The servo drive at the back of a joint actuator needs a cover that service staff can remove while the unit is in the arm. Its surroundings are dry. Distances run rearward from the cover's seat; x points to 0° and y to 90°.

- Carrier: 91.94 mm rim, 10.5 mm long, with six radial M2 threads at 7 mm, from 24° at 60° steps.
- Cable tube: 16.98 mm, turning, ends at 19.5 mm.
- Power socket: 10.2 x 5.2 mm (x by y) at (-17, 29), ends at 20.3 mm.
- Three signal sockets end at 19.5 mm, each 7.4 mm deep in y: 3.8 mm wide at (-6.5, 29), 6.8 mm at (3.4, 29) and 9.8 mm at (16.3, 29). Their plugs' latches face the axis and need 3 mm.
- The whole cover passes through the arm's 111 mm bore.
- Output: 800 a year.

The cover carries no working load, but it must fit a turned rim closely and come off often. I bore it out of 6061-T6 bar: at 800 a year this needs no forming tool, and the 92 mm bore comes out round. The wall and end are 2 mm thick, enough to sink an M2 screw head. The 96 mm outside passes the arm's bore easily.

The cover is 19.5 mm long. The signal sockets end flush with it, and the power socket stands 0.8 mm out, so every plug can seat fully.

Each socket has its own window with 1 mm of play all round. The three signal windows extend 3 mm toward the axis for the latches. The windows' outer edges are chamfered for fingers and leads; below the chamfers, the bars between windows are at least 1.5 mm wide.

A 17.6 mm hole leaves 0.3 mm a side round the turning tube. Six radial countersunk screws keep the rear face free for the plugs.

CAD program (build123d, mm):

```python
"""Rear cover."""

import math
from dataclasses import dataclass
from build123d import *

EDGE, LEAD = 0.3, 0.5  # broken edge, lead-in chamfer
CLEAR = {2: 2.4, 2.5: 2.9, 3: 3.4, 4: 4.5, 6: 6.6}
SUNK_HEAD = 2.24  # head diameter over thread diameter
SINK = 0.05  # countersunk heads lie this far under the face
BAND_L = 4
COVER_D, COVER_L, COVER_WALL = 96, 19.5, 2
BARREL_END = 97
COVER_AT = BARREL_END + 2 * BAND_L


def spaced(count, first=0):
    """Angles evenly spaced round the axis."""
    return [first + 360 * k / count for k in range(count)]


COVER_SCREW_AT, COVER_ANGLES = 112, spaced(6, 24)
TUBE_D = 17
COVER_BORE = COVER_D - 2 * COVER_WALL
XT30 = (10.2, 5.2, 10.7)
MICRO_FIT = (3.8, 7.4, 9.9)
MICRO_FIT_PITCH = 3
POWER_XY, RESISTOR_XY, CAN_XY, STOP_XY = (-17, 29), (-6.5, 29), (3.4, 29), (16.3, 29)
RESISTOR_WAYS, CAN_WAYS, STOP_WAYS = 2, 4, 6
WINDOW_PLAY, LATCH_ROOM, WINDOW_R = 1, 3, 1.6


def polar(radius, angle):
    return radius * math.cos(math.radians(angle)), radius * math.sin(math.radians(angle))


def outline(corners):
    """The (radius, z) points of a half section given as (diameter, z) or (diameter, z, chamfer) corners."""
    points = [(c[0] / 2, c[1]) for c in corners]
    out = []
    for k, (corner, p) in enumerate(zip(corners, points)):
        if len(corner) == 2:
            out.append(p)
            continue
        for q in (points[k - 1], points[(k + 1) % len(points)]):
            share = corner[2] / math.dist(p, q)
            out.append((p[0] + (q[0] - p[0]) * share, p[1] + (q[1] - p[1]) * share))
    return out


def half_section(corners):
    return Plane.XZ * Face(Wire.make_polygon(outline(corners)))


def sunk_mouth(size):
    return SUNK_HEAD * size + 2 * SINK


def radial(radius, angle, z):
    """A plane on a round face, its z axis pointing out."""
    return Plane(origin=(*polar(radius, angle), z), x_dir=(0, 0, 1), z_dir=(*polar(1, angle), 0))


@dataclass
class SideHoles:
    """Like holes drilled toward the axis through a round wall."""

    kind: str  # drill or tap
    d: float
    outside: float
    bore: float
    angles: list
    z: float
    mouth: float = 0

    @property
    def depth(self):
        return (self.outside - self.bore) / 2 + 0.5

    def cutters(self):
        top = [(self.mouth + 1, 0.5), (self.d, (self.d - self.mouth) / 2)] if self.mouth else [(self.d, 0.5)]
        cutter = Solid.revolve(half_section([(0, 0.5), *top, (self.d, -self.depth), (0, -self.depth)]), 360, Axis.Z).rotate(Axis.Z, 45)
        return [radial(self.outside / 2, a, self.z) * cutter for a in self.angles]


def row_length(ways):
    """From the first to the last pin of a Micro-Fit socket's row."""
    return (ways / 2 - 1) * MICRO_FIT_PITCH


REAR_COVER = [
    (COVER_BORE, 0, LEAD), (COVER_D, 0, 0.2), (COVER_D, COVER_L, LEAD), (TUBE_D + 0.6, COVER_L, EDGE), (TUBE_D + 0.6, COVER_L - COVER_WALL), (COVER_BORE, COVER_L - COVER_WALL)]
COVER_HOLES = SideHoles("drill", CLEAR[2], COVER_D, COVER_BORE, COVER_ANGLES, COVER_SCREW_AT - COVER_AT, sunk_mouth(2))
WINDOWS = [(POWER_XY, XT30[0] + 2 * WINDOW_PLAY, XT30[1] + 2 * WINDOW_PLAY)] + [
    ((x, y - LATCH_ROOM / 2), MICRO_FIT[0] + row_length(ways) + 2 * WINDOW_PLAY, MICRO_FIT[1] + 2 * WINDOW_PLAY + LATCH_ROOM)
    for (x, y), ways in ((RESISTOR_XY, RESISTOR_WAYS), (CAN_XY, CAN_WAYS), (STOP_XY, STOP_WAYS))]

with BuildPart() as part:
    revolve(half_section(REAR_COVER), Axis.Z)
    with BuildSketch(Plane.XY.offset(COVER_L)):
        for centre, width, height in WINDOWS:
            with Locations(centre):
                RectangleRounded(width, height, WINDOW_R)
    extrude(amount=-COVER_WALL, mode=Mode.SUBTRACT)
    mouths = part.faces().sort_by(Axis.Z)[-1].inner_wires()
    chamfer([edge for mouth in mouths if mouth.center().Y > TUBE_D for edge in mouth.edges()], EDGE)  # the windows' edges
    add(COVER_HOLES.cutters(), mode=Mode.SUBTRACT)

result = part.part
```
